Part: the trim over a toy robot's head, from ear to ear, trapped between two shells. Origin at the head's centre; y to the rear, z up.
- Head skin: half width 23.7 mm, half height 22.2, depth from the centre 22.2 to the front and 23.2 to the rear, wall 1.2. The shells' opening for the trim has its edges at y = -4.1 and 5.5, and at 10.5 behind the rear tab.
- Shell ledges: front, 3 mm wide, top at z = 20.9, forward from y = -2.8; rear, 6 wide, z = 18.5, rearward from y = 9.2.
- Ear axes: cross the centre plane at z = 2.2 and rise outward by 21 degrees. Each guides a 9 mm button with an 11 x 0.9 flange, its outer face 21.3 along the axis.
- Front shell's struts: one behind each ear, 6.3 to 7.5 mm below its axis, end face 20.8 along it.
- Circuit board: 1 mm thick from y = 2.2, top edge at z = 15.5, to be steadied.
- Microphone boot: 7 mm across at x = 4.7, y = 0.7, top at z = 20.2.
- Switch lever: 2 x 2 mm, travel 2; at mid-travel it lies on a line from the head's centre, leaning 18 degrees to -x, with its tip 24.6 out.
- A 0.8 mm wrist cord ties on here.
- Loads: 50 N down, 25 N on an ear's edge.
- 300,000 a year.

This piece gathers everything that reaches through the crown, so one ABS moulding replaces several small holders. A slide at each ear forms its cup and button hole, and the gate sits on a hidden catch.

The crown strip is 1.7 mm thick and stands 0.8 mm proud of the skin. It rests on both ledges, which take the 50 N. Upward pulls on the cord go to four catches, each 3.5 mm wide, that reach 2 mm under the shells' walls.

The ear cups flare inward behind a 14.8 mm face. Each button's flange lies behind a seat with 0.3 mm of play, so the button can't come out. The front shell's struts back the cups against the 25 N.

Two forks with a 0.97 mm gap grip the board's top edge. The boot is pressed into a 6.9 mm socket. A 1.4 mm bar between the lever's slot and the sound port holds the cord, which passes through a 2.4 mm gap in that socket. The rear tab carries a raised frame with a recess.

The model, in build123d:

```python
"""Head band. Here z counts from the ground under the robot: the head's centre is at z = 62."""

import math
from functools import cache
from build123d import *

WALL = 1.2
SEAM = 0.1  # gap between the band and the shells
HEAD_Z, HEAD_HALF, HEAD_HIGH = 62, 23.7, 22.2
FRONT, REAR = -1, 1
HEAD_DEEP = {FRONT: 22.2, REAR: 23.2}
BAND_PROUD, BAND_SUNK, TAB_PROUD = 0.8, 0.9, 0.55
BAND_FRONT, BAND_REAR, BAND_HALF, BAND_FOOT_Z = -4, 5.4, 17, 72
TAB_Y, TAB_HALF, TAB_ROOT_HALF = 10.4, 8, 11
EAR_Z, EAR_TILT = 64.2, 21  # the ear's axis crosses the centre plane here and rises outward
EAR_FACE, EAR_FACE_R, EAR_FLARE, EAR_SEAT = 23.2, 7.4, 28, 21.6
EAR_RIM_D, EAR_RIM_UP = 17.8, 0.85  # the cup is blunted where it sinks into the head
BUTTON_D = 9
BUTTON_FLANGE_D = 11
LEDGES = {FRONT: (BAND_FRONT, 3), REAR: (TAB_Y, 6)}
CATCH_WIDE, CATCH_UNDER, CATCH_ROOT, CATCH_GAP = 3.5, 2, 1.5, 0.4  # on each side of each ledge a catch of the band reaches under the shell's wall
FORK_X, FORK_WIDE, FORK_DEEP = 13.1, 1.6, 2.2  # two forks under the band grip the board's top edge
MIC_X, MIC_Y, MIC_Z, BOOT_D = 4.7, 0.7, 82.2, 7
BAND_EDGE, TAB_EDGE = 0.5, 0.35
SLIDE_Y, SLIDE_WIDE, SLIDE_FROM, SLIDE_TO, SLIDE_RAMP = 0.3, 3.4, -9.9, 0.3, 1.4  # the switch's slot ends in a ramp
PORT_BAR, PORT_LONG = 1.4, 3.9  # a bar parts it from the microphone's D-shaped port
LANYARD_WAY = 2.4  # a lanyard's loop passes under that bar, through a gap in the microphone's socket
FRAME_AT, FRAME_SIZE, FRAME_PROUD, RECESS_SIZE, RECESS_DEEP = (4.5, 7.8), (7.2, 3.4), 0.45, (5.2, 1.4), 0.8  # on the tab
TIGHT = 0.03
LEAD_IN = 0.5
BOARD_Y = 2.2
BOARD_THICK = 1
BOARD_HIGH = 15.5
SIDES = (1, -1)  # the robot's left and right
FAR = 60


def polar(centre, radius, angle):
    return centre[0] + radius * math.cos(math.radians(angle)), centre[1] + radius * math.sin(math.radians(angle))


def outline(points):
    """A face through (u, v) or (u, v, corner radius)."""
    with BuildSketch() as face:
        with BuildLine():
            Polyline(*[p[:2] for p in points], close=True)
        make_face()
        for u, v, radius in [p for p in points if len(p) > 2]:
            fillet(face.vertices().sort_by_distance((u, v, 0))[0], radius)
    return face.sketch


def both_sides(points):
    """An outline from its half at +u."""
    return [*points, *[(-p[0], *p[1:]) for p in reversed(points) if p[0]]]


def prism(plane, face, start, end):
    with BuildPart() as body:
        with BuildSketch(plane.offset(start)):
            add(face)
        extrude(amount=end - start, dir=plane.z_dir)
    return body.part


def along_x(points, start, end):
    return prism(Plane.YZ, outline(points), start, end)


def along_y(points, start, end):
    return prism(Plane.XZ, outline(points), -end, -start)


def along_z(points, start, end):
    return prism(Plane.XY, outline(points), start, end)


def block(x, y, z):
    (x0, x1), (y0, y1), (z0, z1) = sorted(x), sorted(y), sorted(z)
    return Solid.make_box(x1 - x0, y1 - y0, z1 - z0, Plane((x0, y0, z0)))


def turned(profile, plane=Plane.XY):
    """A body of revolution about the plane's normal, from (radius, height) or (radius, height, corner radius)."""
    with BuildPart() as body:
        with BuildSketch(Plane(plane.origin, x_dir=plane.x_dir, z_dir=-plane.y_dir)):
            add(outline(profile))
        revolve(axis=Axis(plane.origin, plane.z_dir))
    return body.part


def stepped(plane, *rims):
    """A solid round body through (height, diameter)."""
    return turned([(0, rims[0][0]), *[(d / 2, s) for s, d in rims], (0, rims[-1][0])], plane)


def ear_axis(side):
    out, up = polar((0, 0), 1, EAR_TILT)
    return Plane((0, 0, EAR_Z), x_dir=(side * up, 0, -out), z_dir=(side * out, 0, up))


def tapered(plane, near, start, far, end):
    """A drafted prism between two like faces."""
    with BuildPart() as body:
        for face, height in ((near, start), (far, end)):
            with BuildSketch(plane.offset(height)):
                add(face)
        loft(ruled=True)
    return body.part


def rectangle(u, v, wide, high, radius=0):
    corner = (radius,) if radius else ()
    return outline([(u + a * wide / 2, v + b * high / 2, *corner) for a, b in ((-1, -1), (1, -1), (1, 1), (-1, 1))])


def slot(u, v, long, wide):
    with BuildSketch() as face:
        with Locations((u, v)):
            SlotOverall(long, wide)
    return face.sketch


@cache
def head(half, inset=0):
    ball = Solid.make_sphere(1).rotate(Axis.Z, -70 * half).rotate(Axis.X, 6 * half)
    sizes = [[HEAD_HALF - inset, 0, 0, 0], [0, HEAD_DEEP[half] - inset, 0, 0], [0, 0, HEAD_HIGH - inset, HEAD_Z], [0, 0, 0, 1]]
    return ball.transform_geometry(Matrix(sizes))


@cache
def crown(inset):
    """The head's curve from ear to ear, turned about x."""
    with BuildPart() as body:
        with BuildSketch(Plane.XZ):
            with BuildLine():
                arc = EllipticalCenterArc((0, HEAD_Z), HEAD_HALF - inset, HEAD_HIGH - inset, start_angle=180, arc_size=180)
                Line(arc @ 1, arc @ 0)
            make_face()
        revolve(axis=Axis((0, 0, HEAD_Z), (1, 0, 0)))
    return body.part


def ear_rim(side, grow=0):
    axis, d = ear_axis(side), EAR_RIM_D + 2 * grow
    return stepped(axis.shift_origin(axis.origin - axis.x_dir * EAR_RIM_UP), (EAR_FACE - 9, d + 0.2), (EAR_FACE + 1, d - 0.2))


def band_plan(grow=0, tab=False):
    if tab:
        return along_z(both_sides([(TAB_ROOT_HALF + 1 + grow, BAND_REAR - 1.5), (TAB_HALF + grow, TAB_Y + grow, 1)]), BAND_FOOT_Z, 2 * FAR)
    return block((-BAND_HALF, BAND_HALF), (BAND_FRONT - grow, BAND_REAR + grow), (BAND_FOOT_Z, 2 * FAR))


def button_seat(side):
    """Room for a button's flange, open downward."""
    d = BUTTON_FLANGE_D + 0.5
    return tapered(ear_axis(side), slot(0.05, 0, d + 0.1, d), EAR_SEAT, slot(5.7, 0, d + 11.7, d + 0.3), EAR_SEAT - 4)


def button_hole(side):
    r = BUTTON_D / 2 + 0.15  # the hole flares from its seat
    return turned([(0, EAR_SEAT - 0.5), (r - 0.2, EAR_SEAT - 0.5), (r + 0.45, EAR_FACE - 0.5), (r + 1.4, EAR_FACE + 0.05), (r + 1.4, EAR_FACE + 2), (0, EAR_FACE + 2)], ear_axis(side))


def board_fork(side):
    y, edge = BOARD_Y + BOARD_THICK / 2, HEAD_Z + BOARD_HIGH
    tip, half = edge - FORK_DEEP, (BOARD_THICK - TIGHT) / 2
    gap = [(y + u, z) for u, z in both_sides([(half + 0.5, tip - 0.1), (half, tip + LEAD_IN), (half, edge)])]
    ends = [rectangle(side * FORK_X, y, FORK_WIDE + grow, BOARD_THICK + 2 + grow) for grow in (0, 0.25)]
    return tapered(Plane.XY, ends[0], tip, ends[1], tip + 10).cut(along_x(gap, -FAR, FAR)).intersect(crown(0))


def catch_plan(half, side, back=0, grow=0):
    """A catch of the band seen from above; it starts this far back from the band's edge."""
    edge, ledge = LEDGES[half]
    long = back + CATCH_UNDER + grow
    return rectangle(side * (ledge / 2 + CATCH_GAP + CATCH_WIDE / 2), edge + half * (long / 2 - back), CATCH_WIDE + 2 * grow, long)


def band_catch(half, side):
    """It follows the inside of the shell, and holds the band down against a pull at the lanyard or an ear."""
    with BuildPart() as catch:
        add(prism(Plane.XY, catch_plan(half, side, CATCH_ROOT), BAND_FOOT_Z, 2 * FAR).intersect(crown(0)))
        add(prism(Plane.XY, catch_plan(half, side, grow=SEAM), BAND_FOOT_Z, 2 * FAR).cut(head(half, WALL + SEAM)), mode=Mode.SUBTRACT)
        add(head(half, 2 * WALL + SEAM), mode=Mode.SUBTRACT)
    return catch.part


def lanyard_way():
    foot, top = [rectangle(SLIDE_TO + PORT_BAR / 2, SLIDE_Y, 2 * PORT_BAR, LANYARD_WAY + grow) for grow in (0.15, -0.05)]
    return tapered(Plane.XY, foot, MIC_Z - 4, top, MIC_Z + 4)


def on_crown(plan, proud, edge):
    """A raised field of the band, with rounded edges."""
    with BuildPart() as field:
        add(plan)
        add(crown(-proud), mode=Mode.INTERSECT)
        fillet(field.faces().sort_by(Axis.Z)[-1].edges(), edge)
    return field.part


def crown_openings():
    """The switch's slot and the microphone's port."""
    low, top = HEAD_Z + HEAD_HIGH - 4, HEAD_Z + HEAD_HIGH + BAND_PROUD
    ramp_foot = top - BAND_PROUD - BAND_SUNK
    with BuildPart() as switch:
        add(prism(Plane.XY, rectangle((SLIDE_FROM + SLIDE_TO + 1) / 2, SLIDE_Y, SLIDE_TO + 1 - SLIDE_FROM, SLIDE_WIDE, 0.4), low, top + 1))
        add(along_y([(SLIDE_TO - SLIDE_RAMP, low - 1), (SLIDE_TO - SLIDE_RAMP, ramp_foot), (SLIDE_TO, top), (SLIDE_TO, top + 2), (FAR, top + 2), (FAR, low - 1)], -FAR, FAR), mode=Mode.SUBTRACT)
    start, r = SLIDE_TO + PORT_BAR, SLIDE_WIDE / 2
    port = outline([(start, SLIDE_Y - r, 0.4), (start + PORT_LONG, SLIDE_Y - r, r - 0.1), (start + PORT_LONG, SLIDE_Y + r, r - 0.1), (start, SLIDE_Y + r, 0.4)])
    return [switch.part, prism(Plane.XY, port, MIC_Z - 0.5, top + 1)]


@cache
def make_head_band():
    foot = EAR_FACE - 8
    ear = [(0, foot), (EAR_FACE_R + 8 * math.tan(math.radians(EAR_FLARE)), foot), (EAR_FACE_R, EAR_FACE, 0.9), (0, EAR_FACE)]
    mic = Plane((MIC_X, MIC_Y, MIC_Z))
    frame, recess = [prism(Plane.XY, rectangle(*FRAME_AT, *size, corner), BAND_FOOT_Z, 2 * FAR) for size, corner in ((FRAME_SIZE, 0.6), (RECESS_SIZE, 0.3))]
    with BuildPart() as part:
        add(on_crown(band_plan(), BAND_PROUD, BAND_EDGE))
        add(on_crown(band_plan(tab=True), TAB_PROUD, TAB_EDGE))
        add(on_crown(frame, TAB_PROUD + FRAME_PROUD, TAB_EDGE))
        add(recess.cut(crown(RECESS_DEEP - TAB_PROUD - FRAME_PROUD)), mode=Mode.SUBTRACT)
        for side in SIDES:
            add(turned(ear, ear_axis(side)).intersect(ear_rim(side)))
        add(crown(BAND_SUNK), mode=Mode.SUBTRACT)
        add([band_catch(half, side) for half in (FRONT, REAR) for side in SIDES])
        add(stepped(mic, (-2.8, BOOT_D + 1.8), (4, BOOT_D + 1.95)).cut(lanyard_way()).intersect(crown(0)))  # microphone socket
        add(stepped(mic, (-3, BOOT_D + 0.4), (-2.5, BOOT_D - 0.1), (0, BOOT_D - 0.1)), mode=Mode.SUBTRACT)
        for side in SIDES:
            add(button_seat(side), mode=Mode.SUBTRACT)
            add(button_hole(side), mode=Mode.SUBTRACT)
            add(board_fork(side))
        add(crown_openings(), mode=Mode.SUBTRACT)
    return part.part


result = make_head_band()
```
